Two upright PVC grids, each 3 mm thick, squeeze a gel between foam pads, and this piece holds their feet together: it stays on the rear grid for life, while the front grid must drop in at a tilt of about 15 degrees and lift out again for loading. Taking the foot plane, under the middle of the 88 mm long latch that closes the top, as datum, the grids' outer faces are 13.6 mm apart when shut, and both have 7.5 mm round holes centred 7 mm up, at -35.5, -6.5 and +22.5 mm along. Along this piece their feet are bevelled on the outside, 1.2 mm high and 0.7 mm deep. The pads push each grid outward with about 15 N here, the shut cassette is lifted by its front grid with up to 12 N, buffer with 20% methanol surrounds it, 2.2 mm is free outside each grid and 3.5 mm below; 2,000 a year.

Rigid PVC can be solvent-welded to the rear grid, and at this volume the section is moulded.

It is a U, 88 mm long to face the latch, with walls of 1.6 mm and flanges 10 mm high. The inside is 13.6 mm wide at the floor, so the flanges set the closed thickness. With 15 N at 8 mm up, and 78 mm of root left between the slots, the flange sees 6 x 15 x 8 / (78 x 1.6²) = 3.6 MPa.

Two hooks on each flange reach 1 mm into the grids' round holes. Their tops slope, so the front grid rides over them as it closes. Their undersides then stop it from rising, and the pull passes through the channel's floor to the rear grid. The rear hooks also place the channel for welding.

The front flange has a 1 mm lead-in at its mouth for the tilted grid. A slot under each hook lets the mould form it without a slide, and drains the channel.

The part in OpenSCAD (millimetres):

```openscad
// Channel. The front grid's loose hinge. The grids stand on z = 0, the front one toward -y. Shut, the front grid is hooked to the rear; tilted, it comes free.

$fn = 96;
eps = 0.01;

DRAFT = 0.5;
SLOPE = tan(DRAFT);
CLOSED = 13.6;
COLUMNS = 7;
COLUMN_PITCH = 29;
COLUMN_X = [for (n = [0 : COLUMNS - 1]) (n - (COLUMNS - 1) / 2) * COLUMN_PITCH];
DRAIN_D = 7.5;
DRAIN_Z = 7;
DRAIN_X = [for (n = [0 : COLUMNS - 2]) COLUMN_X[n] + COLUMN_PITCH / 2];
PIVOT_X = DRAIN_X[4];
CLIP_LENGTH = 88;  // channel and latch face each other
CLIP_R = 4;
CHANNEL_WALL = 1.6;
CHANNEL_FLANGE = 10;
CHANNEL_ROOT = 0.8;  // round inside corners
MOUTH = 1;  // a lead-in on the front flange
MOUTH_RUN = 2;
HOOK_X = [DRAIN_X[1], DRAIN_X[3]];
HOOK_D = DRAIN_D - 0.5;  // hooks in the channel enter the grids' round holes
HOOK_WIDTH = 5;
HOOK = 1;
HOOK_RAMP = [5, 7.5];
TAB_WIDTH = 15;
CLIP_X = PIVOT_X - TAB_WIDTH / 2 - CLIP_LENGTH / 2;

half = CLOSED / 2;
knee = CHANNEL_FLANGE - MOUTH_RUN;

// Extrudes a profile of [x, z] along y, centred.
module along_y(length) {
    rotate([90, 0, 0]) linear_extrude(length, center = true) children();
}

// Extrudes a profile of [y, z] along x, centred.
module along_x(length) {
    rotate([90, 0, 90]) linear_extrude(length, center = true) children();
}

// Places a rear hook at each of the four hooks.
module at_hooks() {
    for (x = HOOK_X, side = [0, 1])
        translate([x - CLIP_X, 0, 0]) mirror([0, side, 0]) children();
}

// The room of a hook, and of the drain slot under it through which it is moulded; it narrows upwards.
module hook_blade(depth) {
    height = CHANNEL_WALL + HOOK_RAMP[1] + 0.5 + eps;
    size = [HOOK_WIDTH, depth] + 2 * eps * SLOPE * [1, 1];
    top = size - 2 * height * SLOPE * [1, 1];
    translate([0, half - HOOK + depth / 2, -CHANNEL_WALL - eps])
        linear_extrude(height, scale = [top[0] / size[0], top[1] / size[1]])
            square(size, center = true);
}

// The grid's round hole, less the hook's play.
module hook_round() {
    translate([0, 0, DRAIN_Z]) along_y(2 * CLOSED) circle(d = HOOK_D);
}

// A hook, rooted in the flange. Its ramp meets the flange's face at HOOK_RAMP[1].
module hook() {
    ramp = (HOOK_RAMP[1] - HOOK_RAMP[0]) / (HOOK + HOOK_RAMP[1] * SLOPE);
    intersection() {
        along_x(2 * HOOK_WIDTH)
            polygon([
                [half - HOOK, 0], [half + HOOK, 0],
                [half + HOOK, HOOK_RAMP[0] + 2 * HOOK * ramp],
                [half - HOOK, HOOK_RAMP[0]]
            ]);
        hook_round();
        hook_blade(2 * HOOK);
    }
}

// The drafted block, with its upper ends rounded.
module block() {
    foot_x = CLIP_LENGTH / 2 - CHANNEL_WALL * SLOPE;
    foot_y = half + CHANNEL_WALL - CHANNEL_WALL * SLOPE;
    top_y = half + CHANNEL_WALL + CHANNEL_FLANGE * SLOPE;
    round_z = CHANNEL_FLANGE - CLIP_R;
    round_x = CLIP_LENGTH / 2 + round_z * SLOPE - CLIP_R / cos(DRAFT);
    steps = 32;
    end = [for (i = [0 : steps])
        let (a = -DRAFT + (90 + DRAFT) * i / steps)
        [round_x + CLIP_R * cos(a), round_z + CLIP_R * sin(a)]];
    intersection() {
        along_y(2 * CLOSED)
            polygon(concat(
                [[-foot_x, -CHANNEL_WALL], [foot_x, -CHANNEL_WALL]],
                end,
                [for (i = [steps : -1 : 0]) [-end[i][0], end[i][1]]]
            ));
        along_x(2 * CLIP_LENGTH)
            polygon([
                [-foot_y, -CHANNEL_WALL], [foot_y, -CHANNEL_WALL],
                [top_y, CHANNEL_FLANGE], [-top_y, CHANNEL_FLANGE]
            ]);
    }
}

// The room between the flanges, run out above them so that only its lower corners are round.
module room() {
    over = 2;
    along_x(2 * CLIP_LENGTH)
        offset(r = CHANNEL_ROOT) offset(delta = -CHANNEL_ROOT)
            polygon([
                [-half, 0], [half, 0],
                [half + (CHANNEL_FLANGE + over) * SLOPE, CHANNEL_FLANGE + over],
                [-half - knee * SLOPE - MOUTH * (MOUTH_RUN + over) / MOUTH_RUN, CHANNEL_FLANGE + over],
                [-half - knee * SLOPE, knee]
            ]);
}

// Its rear flange is solvent-welded to the rear grid, PVC to PVC; the rear hooks place it and take the pull
module channel() {
    difference() {
        block();
        room();
        at_hooks() difference() {
            hook_blade(HOOK + 0.2);
            hook_round();
        }
    }
    at_hooks() hook();
}

channel();
```
